- Carries one end of a live grid rod on an earthed steel plate, in an insect killer.
- Voltage: 2,000 V AC, about 2.8 kV peak, all day. Dust and insect remains settle on it, so the path over its surface should be at least 25 mm.
- Datum: the plate's face, on the rod's axis.
- Rod: 3 mm diameter with a 0.5 chamfer, its end 9 mm from the plate, free to shift 0.25 mm either way. Four rods are fed into their insulators at once, blind.
- Plate: 0.61 thick with a 3.1 hole, for a 2.9 × 6.5 tapping screw from behind.
- Room: a lampholder begins 16 mm from the axis, and a terminal on the rod 17 mm from the plate.
- Load: a few newtons from the grid.
- 800,000 a year, eight per unit.

There are only 17 mm of height for 25 mm of surface path, so the path has to fold. I give the body a hollow skirt, 11.5 mm across, that ends 1.8 mm above the plate. From the rod the path runs over the dome, down the skirt, up inside it and down a 5.8 mm stem: about 29 mm, in a height of 14 mm.

It is injection moulded in flame-retardant PBT with 30% glass, which is stiff and takes a tapping screw. The mould parts at the widest point, so the skirt is cored from the plate's side and the socket from the other.

The rod's socket is 3.2 mm across and stops 8.75 mm from the plate, which gives the 0.25 mm of end play. A funnel, 5.2 mm wide, catches the rod in blind assembly. The screw's pilot is 6.5 mm deep, so 2.25 mm of solid plastic separates it from the live socket.

The part in CadQuery (millimetres):

```python
"""Insulator."""

from math import atan2, cos, hypot, radians, sin, tan
import cadquery as cq

DRAFT = 1
HARD_PILOT = 2.5
PLATE_X = 176
ROD_D = 3
ROD_LENGTH = 334
INSULATOR_D, INSULATOR_H, INSULATOR_TIP, ROD_PLAY, ROD_END_PLAY = 11.5, 14, 6.2, 0.2, 0.25
SKIRT_Z, SKIRT_RING = (1.8, 7.5), (2.9, 4.6)  # a hollow skirt, clear of the plate, gives 29 mm of creepage
FUNNEL_D = 5.2
FUNNEL_DEEP = 1.2

r, socket = INSULATOR_D / 2, PLATE_X - ROD_LENGTH / 2 - ROD_END_PLAY
(hem, crown), (stem, hollow), bore = SKIRT_Z, SKIRT_RING, (ROD_D + ROD_PLAY) / 2
lean = (crown - hem) * tan(radians(DRAFT))

# the shoulder arc leaves the skirt leaning inward by the draft angle
run, rise = r - INSULATOR_TIP / 2, INSULATOR_H - crown
chord_angle = atan2(run, rise)
heading = (chord_angle + radians(DRAFT)) / 2
reach = hypot(run, rise) / 2 / cos((chord_angle - radians(DRAFT)) / 2)
shoulder = (r - reach * sin(heading), crown + reach * cos(heading))

insulator = (
    cq.Workplane("XZ")
    .moveTo(INSULATOR_TIP / 2, INSULATOR_H)
    .lineTo(FUNNEL_D / 2, INSULATOR_H)
    .lineTo(bore, INSULATOR_H - FUNNEL_DEEP)
    .lineTo(bore, socket)
    .lineTo(0, socket)
    .lineTo(0, 0)
    .lineTo(stem, 0)
    .lineTo(stem + lean, crown)
    .lineTo(hollow - lean, crown)
    .lineTo(hollow, hem)
    .lineTo(r - lean, hem)
    .lineTo(r, crown)
    .threePointArc(shoulder, (INSULATOR_TIP / 2, INSULATOR_H))
    .close()
    .revolve(360, (0, 0, 0), (0, 1, 0))
    .cut(cq.Workplane("XY").circle(HARD_PILOT / 2).extrude(6.5))
)

result = insulator
```
